Between a robot's roll reducer and the hand's tongue we need an adapter, 300 a year. Take the tongue's back face as zero and measure towards the reducer.

The tongue is a 118 mm drum with four M6 screws on a 102 mm circle at 62°, 118°, 242° and 298°; they reach 11 mm past its face. A sleeve in it has a 46 mm flange that stands out 4 mm and must centre the two. A 6 mm dowel at 51 mm, 0°, has to be held by your piece and clocks the tongue.

The reducer's output is 76 mm across, with its face at 12 mm and twelve M4 threads on 57 mm, the first at 15°. Its fixed case, 90 mm across, begins at 16 mm. Drive shafts, 22 mm across together, pass through the middle. Peak torque is 98 N m. Leave a 6 mm gauge hole on top of the rim.

The fixed case sets the thickness: 15 mm leaves a 1 mm running gap. I turn the plate from aluminium 6061-T6 bar at the drum's own 118 mm.

A recess 76 mm across and 3 mm deep centres it on the reducer's output. On the other side a 46 mm recess, 4 mm deep, takes the sleeve's flange. Between them a 34 mm bore passes the shafts.

The M4 heads are sunk 5 mm, below the tongue's face, and still have 7 mm of metal under them. The M6 threads lie outside the reducer's recess, where the plate is 15 mm thick, so all 11 mm of screw find thread.

The dowel's hole is reamed 10 mm deep and holds the pin. The gauge hole goes in from the rim, 7 mm from the tongue's face.

The model, in OpenSCAD:

```openscad
// Roll plate. Z runs towards the reducer, with the tongue's back face at z = 119; the top is at +Y.

$fn = 192;
eps = 0.01;

CLEARANCE = 4.5;  // M4
HEAD_SINK = [8, 5];  // counterbore for an M4 head: diameter, depth
EDGE = 1;  // chamfer on every sharp edge

GAUGE = 6;
ROLL_OUTPUT = 76;
ROLL_OUT_PCD = 57;
ROLL_BORE = 34;
ROLL_FACE = 131;
DRUM = 118;
DRUM_BACK = 119;
DRUM_FRONT = ROLL_FACE + 3;
DRUM_BOLT = 6;
DRUM_BOLT_RADIUS = 51;
DRUM_BOLTS = [62, 118, 242, 298];
DRUM_SPIGOT = 46;  // the sleeve's flange centres the tongue in the roll plate; the dowel is held here, and clocks the tongue by a slot in the tongue
SPIGOT_END = DRUM_BACK + 4;
DRUM_DOWEL = [51, 0];
DOWEL = 6;

// A body of revolution about Z, from (diameter, z) corners.
module turn(points) {
    rotate_extrude() polygon([for (p = points) [p[0] / 2, p[1]]]);
}

// A reamed blind hole that goes up from z = 0, with the drill's point at its end.
module reamed(d, depth, point = 140) {
    drill = d - 0.2;
    deep = depth + 1.5;
    turn([
        [0, -eps], [d, -eps], [d, depth], [drill, depth], [drill, deep],
        [0, deep + drill / 2 / tan(point / 2)]
    ]);
}

// A clearance hole through the plate, with a counterbore at z = 0.
module clear(d, depth, sink) {
    translate([0, 0, -eps]) {
        cylinder(d = d, h = depth + eps);
        cylinder(d = sink[0], h = sink[1] + eps);
    }
}

module roll_plate() {
    turn([
        // outside
        [DRUM - 2 * EDGE, DRUM_BACK],
        [DRUM, DRUM_BACK + EDGE],
        [DRUM, DRUM_FRONT - EDGE],
        [DRUM - 2 * EDGE, DRUM_FRONT],
        // inside
        [ROLL_OUTPUT + 2 * EDGE, DRUM_FRONT],
        [ROLL_OUTPUT, DRUM_FRONT - EDGE],
        [ROLL_OUTPUT, ROLL_FACE],
        [ROLL_BORE + 2 * EDGE, ROLL_FACE],
        [ROLL_BORE, ROLL_FACE - EDGE],
        [ROLL_BORE, SPIGOT_END + EDGE],
        [ROLL_BORE + 2 * EDGE, SPIGOT_END],
        [DRUM_SPIGOT, SPIGOT_END],
        [DRUM_SPIGOT, DRUM_BACK + EDGE],
        [DRUM_SPIGOT + 2 * EDGE, DRUM_BACK]
    ]);
}

difference() {
    roll_plate();

    // output screws
    for (k = [0:11])
        rotate([0, 0, 15 + 30 * k])
            translate([ROLL_OUT_PCD / 2, 0, DRUM_BACK])
                clear(CLEARANCE, 13, HEAD_SINK);

    // drum screws
    for (a = DRUM_BOLTS)
        rotate([0, 0, a])
            translate([DRUM_BOLT_RADIUS, 0, DRUM_BACK - eps])
                cylinder(d = DRUM_BOLT, h = 17.5);

    // drum dowel
    translate([DRUM_DOWEL[0], DRUM_DOWEL[1], DRUM_BACK])
        reamed(DOWEL, 10);

    // gauge hole
    translate([0, DRUM / 2, DRUM_BACK + 7])
        rotate([90, 0, 0])
            reamed(GAUGE, 8);
}
```
